A main rotor blade is held in an aluminium fork by one 5 mm shanked bolt, and pulls on it with 3.0 kN. We need a bush for each cheek of the fork: four per helicopter, 80 a year.

Measure along the bolt from the middle of the blade. The blade's root ends at 7 mm and the cheek's outer face is at 12.5 mm. The cheek has an 8 mm hole for the bush, but a bearing bore hollows it from inside, so on the centreline there is metal only from 9.5 mm outwards. The bolt must be supported right up to the blade. The blade is folded by hand about the bolt, and its squeeze holds it. Expect damp and field dust.

Without a bush the bolt would cross a 2.5 mm hollow beside the blade, and bend there. This one fills the hollow and bears flat on the blade's root.

It is turned from 303 stainless and reamed to 5 mm, since steel spreads the bolt's load into the softer fork. Each bush takes 1.5 kN. On the bolt that is 1,510 / (5 x 6.5) = 46 MPa. In the cheek, where only 3 mm of metal remains, it is 1,510 / (8 x 3) = 63 MPa; the bare bolt would press with 101 MPa.

The body is 8.03 mm, a press fit in the 8 mm hole. A flange 11 mm across and 1 mm thick stops it at the cheek's outer face and gives the bolt's head or nut a steel seat.

CAD program (build123d, mm):

```python
"""Grip bush. Fills the bearing bore's hollow in a cheek: it bears flat on the blade's root, and leaves the bolt no free span. z = 0 lies in the blade's middle."""

from math import dist
from build123d import *

FORK_HALF = 12.5
ROOT_T = 14
GRIP_BUSH_D = 8
GRIP_BUSH_FLANGE = 1


def stepped(outside, inside=None):
    """A half section from steps (diameter, from, to) along the outside and along the bore."""
    inside = inside or [(0, outside[0][1], outside[-1][2])]
    return [(d / 2, z) for d, *ends in outside for z in ends] + [(d / 2, z) for d, *ends in inside for z in ends][::-1]


def broken(section, size=0.3):
    """The half section with a lead-in chamfer on each square outer corner."""
    points = []
    for a, p, b in zip(section[-1:] + section, section, section[1:] + section[:1]):
        back, on = dist(a, p), dist(p, b)
        turn = ((p[0] - a[0]) * (b[1] - p[1]) - (p[1] - a[1]) * (b[0] - p[0])) / (back * on)
        if turn > 0.99 and p[0] > 0 and min(back, on) > 2.5 * size:
            points += [tuple(u + (v - u) * size / length for u, v in zip(p, q)) for q, length in ((a, back), (b, on))]
        else:
            points.append(p)
    return points


GRIP_BUSH = stepped([(GRIP_BUSH_D + 0.03, ROOT_T / 2, FORK_HALF), (11, FORK_HALF, FORK_HALF + GRIP_BUSH_FLANGE)], [(5, ROOT_T / 2, FORK_HALF + GRIP_BUSH_FLANGE)])


def outline(points, radius=0):
    """A closed outline; a third number in a point rounds that corner."""
    if sum(a[0] * b[1] - b[0] * a[1] for a, b in zip(points, points[1:] + points[:1])) < 0:
        points = points[::-1]
    with BuildSketch() as sketch:
        Polygon(*[p[:2] for p in points], align=None)
        for p in points:
            if r := p[2] if len(p) > 2 else radius:
                fillet(sketch.vertices().sort_by_distance((p[0], p[1], 0))[0], r)
    return sketch.sketch


def half_section(section, lead_in=0.3):
    return Plane.XZ * outline(broken(section, lead_in) if lead_in else section)


section = GRIP_BUSH
lead_in = 0.2

with BuildPart() as piece:
    revolve(half_section(section, lead_in), Axis.Z)

result = piece.part
```
